The rear door of a waste-film chamber must snap shut and open again with a pull of 2 to 5 N at its top. Take the door's inner face and the chamber's roof as datum. The door is 7.2 mm wide and has two 1.3 mm holes, 3.4 mm apart, 4.4 mm above the roof. On the roof stands a fixed ridge 1.8 mm high: its top is flat from 1.5 to 5.7 mm ahead of the door, and its front falls at 45° to the roof at 7.5 mm. Both corners of its top, given here as sharp, are rounded to 1 mm. A control panel begins 14.5 mm ahead. The door hinges about 75 mm lower, so its top moves almost level. It is used at every reel change, indoors, with fingers nearby. Supply 40,000 catches a year.

The ridge is fixed, so the catch has to give. A leaf of 301 strip of spring temper, 0.2 mm thick and as wide as the door, springs over it and does not rust.

The leaf lies flat on the door, held through two 1.3 mm holes, then turns forward above the ridge with about 0.5 mm of air. Beyond the ridge it dips behind the 45° slope, and its end turns up again so that it rides over the ridge when the door closes.

To open, the dip must rise about 1.2 mm. With an arm of 6.9 mm and the short upright flexing too, that takes about 5.2 N, but only on the ridge's flat top. Where the 45° slope runs out into its round, the dip has risen about 0.6 mm, which takes 5.2 x 0.6/1.2 = 2.6 N, and with friction of 0.2 the slope turns this into a pull of 2.6 x 1.5 = 3.9 N at most. The pull also bends the upright forward, which helps the dip up, so some 3 N is left, within the 2 to 5 N asked. Strip of 0.15 mm is 2.4 times as soft: even with the tighter bends and deeper dip that it allows, it would give only some 1.5 N, about 0.5 N short. At the holes, where 4.6 mm of width is left, the stress is 5.2 x 6.9/0.0307 = 1170 MPa, so the strip must be 301 of spring temper, with a tensile strength of at least 1500 MPa. The leaf ends 9.5 mm ahead of the door, clear of the panel. Square corners at this end, in thin hard strip, could cut a finger when the door stands open, so both are rounded to 1 mm, and all edges are deburred.

The part in FreeCAD (millimetres):

```python
"""Door leaf. Snaps over the ridge on the chamber's roof.

The origin is where the middle lines of upright and arm meet, in the middle of the leaf's width:
0.1 ahead of the door's inner face and 2.4 above the roof. Ahead is -X, up is +Z.
"""

import math
import FreeCAD as App
import Part
from FreeCAD import Vector

DOWEL_D = 3
SIDES = (-1, 1)  # near, far
BACK = Vector(1, 0, 0)

DOOR = (484.45, 25.85)
DOOR_T = 0.8
DOOR_W = 7.2
DOOR_EYE_R = DOWEL_D / 2 + 0.05
LEAF_T, LEAF_W, LEAF_H = 0.2, DOOR_W, 102.4  # 301 strip of spring temper, all edges deburred
LEAF_CORNER_R = 1  # at the free end
LEAF_RIVET_HOLE = 1.3
LEAF_RIVET_Y = 1.7
LEAF_RIVET_H = 104.4
LEAF_X = DOOR[0] + DOOR_EYE_R - LEAF_T / 2
DOOR_LEAF = [(LEAF_X, 106.3), (LEAF_X, LEAF_H), (480.4, LEAF_H), (479, 100.4), (476.6, 102)]


def strip(path, t, r):
    """The corners of a strip t thick along a middle line, with inside radius r at its bends."""
    points = [Vector(p[0], p[1], 0) for p in path]
    ways = [(b - a).normalize() for a, b in zip(points, points[1:])]
    sides = {1: [], -1: []}
    for p, a, b in zip(points, ways[:1] + ways, ways + ways[-1:]):
        mitre = Vector(-a.y - b.y, a.x + b.x, 0) * (t / 2 / (1 + a.dot(b)))
        turn = a.cross(b).z
        for s, corners in sides.items():
            q = p + mitre * s
            corners.append((q.x, q.y) if abs(turn) < 1e-6 else (q.x, q.y, r if turn * s > 0 else r + t))
    return sides[-1] + sides[1][::-1]


def about(origin, corners):
    """Side-view places, measured from a piece's own origin."""
    return [(c[0] - origin[0], c[1] - origin[1], *c[2:]) for c in corners]


def profile(corners, y):
    """A side-view face at y, through corners (x, z) or (x, z, radius)."""
    points = [Vector(c[0], y, c[1]) for c in corners]
    turns = []
    for k, (p, corner) in enumerate(zip(points, corners)):
        if len(corner) == 2:
            turns.append([p])
            continue
        a = (points[k - 1] - p).normalize()
        b = (points[(k + 1) % len(points)] - p).normalize()
        half = math.acos(a.dot(b)) / 2
        run = corner[2] / math.tan(half)
        middle = (a + b).normalize() * (corner[2] * (1 / math.sin(half) - 1))
        turns.append([p + a * run, p + middle, p + b * run])

    edges = []
    for turn, following in zip(turns, turns[1:] + turns[:1]):
        if len(turn) == 3:
            edges.append(Part.Arc(*turn).toShape())
        edges.append(Part.LineSegment(turn[-1], following[0]).toShape())
    return Part.Face(Part.Wire(edges))


def leaf_rivet_holes(origin):
    """Through a door and its leaf, about either one's origin."""
    (x, h), = about(origin, [(LEAF_X - LEAF_T, LEAF_RIVET_H)])
    return [Part.makeCylinder(LEAF_RIVET_HOLE / 2, 2 * DOOR_T, Vector(x, s * LEAF_RIVET_Y, h), BACK) for s in SIDES]


corners = strip(about(DOOR_LEAF[1], DOOR_LEAF), LEAF_T, 4 * LEAF_T)
leaf = profile(corners, -LEAF_W / 2).extrude(Vector(0, LEAF_W, 0))
# round the free end's two corners, which fingers can touch when the door stands open
tip = DOOR_LEAF[-1][0] - LEAF_X
leaf = leaf.makeFillet(LEAF_CORNER_R, [edge for edge in leaf.Edges if abs(edge.CenterOfMass.x - tip) < 0.001])
for hole in leaf_rivet_holes(DOOR_LEAF[1]):
    leaf = leaf.cut(hole)

result = leaf
Part.show(result)
```
